- Carries the clamp that holds two motor leads where they leave a small motor inside a robot's wrist.
- Datum: a point on the motor's flat side. The wrist's tilt axis stands square on it.
- The two leads, 6 mm thick, leave 7 mm to each side of the datum. Two M3 threads, 5 mm deep, lie 16 mm below that line, 5 mm to each side.
- The clamp is a block 24 mm wide, 10 mm along the leads and 13 mm high, with one M3 screw through its middle. It holds the leads 14 mm apart, 7 mm above its base.
- The leads should run straight from motor to clamp.
- From 4.5 mm above the motor, everything lies in a fixed bore of 40 mm round the axis. The finger goes in through that bore with its clamp on.
- It turns ±135° with the motor; the leads pull lightly.
- One per robot, 800 a year.

The clamp must stand up in a narrow bore, off a motor that offers threads only to one side. One bend does that: an L of 2 mm S235, 18 mm wide, laser cut, tapped and zinc plated.

The clamp holds the leads 7 mm above its base, so the upright's outer face stands 7 mm below the line of the outlets. The leads then rise straight. The upright ends 22 mm above the motor, with the clamp's M3 thread at 16 mm, where the block is well inside the bore.

The foot reaches √(9² + 21²) = 22.8 mm from the axis at its corners, further than the bore's 20 mm radius. It can, because it lies under the bore: 2 mm of sheet and a low button head need 3.7 of the 4.5 mm there. To get in, the finger is held 4 mm off centre. Its corners are then √(9² + 17²) = 19.2 mm out and just pass.

The model, in CadQuery:

```python
"""Lead finger."""

import cadquery as cq

CLEAR = {3: 3.4, 4: 4.5, 5: 5.5, 6: 6.6, 8: 9, 10: 11, 16: 18}

CLAMP_LIFT = 7
FINGER = dict(legs=(10, 18), thickness=2, radius=2, start=-CLAMP_LIFT - 14)
FINGER_WIDTH, FINGER_SCREWS = 18, [(s * 5, -16) for s in (-1, 1)]


def make_lead_finger():
    """Turns with the motor inside the fixed bore, and carries the clamp of its leads."""
    foot, upright = FINGER["legs"]
    thickness, radius = FINGER["thickness"], FINGER["radius"]
    outer = radius + thickness
    top = outer + upright

    # side views are drawn as (y, z)
    strip = (
        cq.Workplane("YZ")
        .moveTo(FINGER["start"], 0)
        .hLine(foot)
        .tangentArcPoint((outer, outer))
        .vLine(upright)
        .hLine(-thickness)
        .vLine(-upright)
        .tangentArcPoint((-radius, -radius))
        .hLine(-foot)
        .close()
        .extrude(FINGER_WIDTH / 2, both=True)
    )

    # clamp thread
    strip = (
        strip.copyWorkplane(cq.Workplane("XZ", origin=(0, -CLAMP_LIFT, top - 6)))
        .circle(3 / 2)
        .cutBlind(thickness)
    )

    # screw holes
    return (
        strip.copyWorkplane(cq.Workplane("XY"))
        .pushPoints(FINGER_SCREWS)
        .circle(CLEAR[3] / 2)
        .cutBlind(thickness)
    )


result = make_lead_finger()
```
